Under each corner of a wheeled cabinet, one plate carries a caster and a levelling foot and passes their load to the tubes above. Positions are from the caster's swivel axis, x toward the cabinet's end and y toward its nearer long side.
- Caster: a 4 mm top plate with four M6 × 10 bolts on 70 × 45 mm, put in from below with no access above.
- Foot: an M12 weld nut, from below, with a 14.8 mm collar, at x 125, y 20.
- Tubes, 25 mm wide: a long one from y 28.5, and cross tubes ending at x −52.5 and starting at x 147.
- A skirt limits the plate to x 172 and y 54.
- Each wheel or foot takes 1,770 N. The wheel touches the ground 28 mm off its swivel axis, in any direction. Uneven floors may bring 2,650 N.
- All four corners, left- and right-handed, should use one part.
- 600 a year.

The plate is 235 × 100 mm, long enough to lap both cross tubes by about 18 mm and the long tube by 21.5 mm. It is laser-cut from 6 mm 304, then drilled and tapped.

At 6 mm, an M6 bolt gets one diameter of thread. A 10 mm bolt through the 4 mm caster plate ends level with the top, so nothing is needed above. The foot's hole is 15 mm, to centre the weld nut's collar. Every hole goes straight through, so turning the plate over makes the other hand.

For strength, ignore the long tube and let the plate span the 199.5 mm between cross tubes, with the wheel 28 mm toward the far one. That tube takes 1,770 × 80.5 / 199.5 = 714 N. At the nearest bolts, 112 mm away, this gives 80 N·m on 528 mm³, or 151 MPa against about 205 MPa yield. At 2,650 N it would be 227 MPa, so there the weld to the long tube has to help. That case is to be tested.

The part in CadQuery (millimetres):

```python
"""Corner plate."""

import cadquery as cq

SEAM = 0.2
PLATE_T = 6
CASTER_X = 450
CASTER_Y = 295
CASTER_HOLES = (70, 45)
FOOT_X = 575
FOOT_Y = 315
WELD_NUT_COLLAR = 14.8

result = (
    cq.Workplane("XY")
    .center(47, 0)
    .box(235, 100, PLATE_T)
    .edges("|Z")
    .fillet(5)
    .cut(
        cq.Workplane("XY")
        .center(FOOT_X - CASTER_X, FOOT_Y - CASTER_Y)
        .circle((WELD_NUT_COLLAR + SEAM) / 2)  # DIN 929 M12
        .extrude(PLATE_T, both=True)
    )
    .cut(
        cq.Workplane("XY")
        .rarray(*CASTER_HOLES, 2, 2)
        .circle(3)
        .extrude(PLATE_T, both=True)
    )
)
```
